The sensor is a 90 g radar altimeter, 48 × 58 mm on top, that must look straight down from a level 28 mm tube of a drone's landing gear. It has two M4 threads, 9 mm deep, at opposite corners: 17 mm along the tube and 21 mm across it from its middle, top right and bottom left when seen from above with the tube running left to right. The piece to design joins it to the tube. A cap that is already there grips the tube from above; its joint face is 0.5 mm over the tube's axis, and two 4.2 mm tapping screws come down through it 21 mm to each side, ending 13 mm below the axis. Expect rain, mud and 2.5 g landings, which make about 2 N. The tube may not be drilled, and 60 sets are built each year.

Half a clamp and a flat seat are wanted in one piece, at 60 a year. Powder-printed PA12 makes both at once without a tool.

The clamp half is 20 mm long, with its joint face 0.5 mm below the tube's axis, so 1 mm stays open to the cap and the screws really grip. Their pilot holes are 3.2 mm for the 4.2 mm thread. The body reaches 19 mm down, so the screw tips stop 6 mm short of the sensor.

At its foot a 4 mm plate matches the sensor's 48 × 58 mm top. The two M4 screws go in from above, through 4.5 mm holes. They stand 17 mm out along the tube, and the body ends at 10 mm, so a 7 mm screw head sits beside it with 3.5 mm to spare.

The model, in CadQuery:

```python
"""Altimeter holder."""

import cadquery as cq

SIDES = (1, -1)
CLEAR = {3: 3.4, 4: 4.5, 5: 5.5, 6: 6.6, 8: 9}  # ISO 273 clearance holes
BRACE_D = 28
CLAMP_W, CLAMP_L, CLAMP_H, CLAMP_SCREW, CLAMP_GAP = 20, 54, 19, 21, 0.5
ALTIMETER, ALTIMETER_SCREW, HOLDER_T, HOLDER_PILOT = (48, 58, 36), (17, 21), 4, 3.2


def mirrored(x, y):
    return [(x, y), (x, -y)]


ALTIMETER_HOLES = [(s * ALTIMETER_SCREW[0], s * ALTIMETER_SCREW[1]) for s in SIDES]

brace = cq.Workplane("YZ").circle(BRACE_D / 2).extrude(CLAMP_W, both=True)
clamp = (
    cq.Workplane("XY", origin=(0, 0, -CLAMP_H))
    .box(CLAMP_W, CLAMP_L, CLAMP_H - CLAMP_GAP, centered=(True, True, False))
    .cut(brace)
)
plate = (
    cq.Workplane("XY", origin=(0, 0, -CLAMP_H))
    .rect(*ALTIMETER[:2])
    .extrude(HOLDER_T)
    .edges("|Z")
    .fillet(6)
)

result = (
    clamp.union(plate)
    .copyWorkplane(cq.Workplane("XY"))
    .pushPoints(mirrored(0, CLAMP_SCREW))
    .hole(HOLDER_PILOT)
    .pushPoints(ALTIMETER_HOLES)
    .hole(CLEAR[4])
)
```
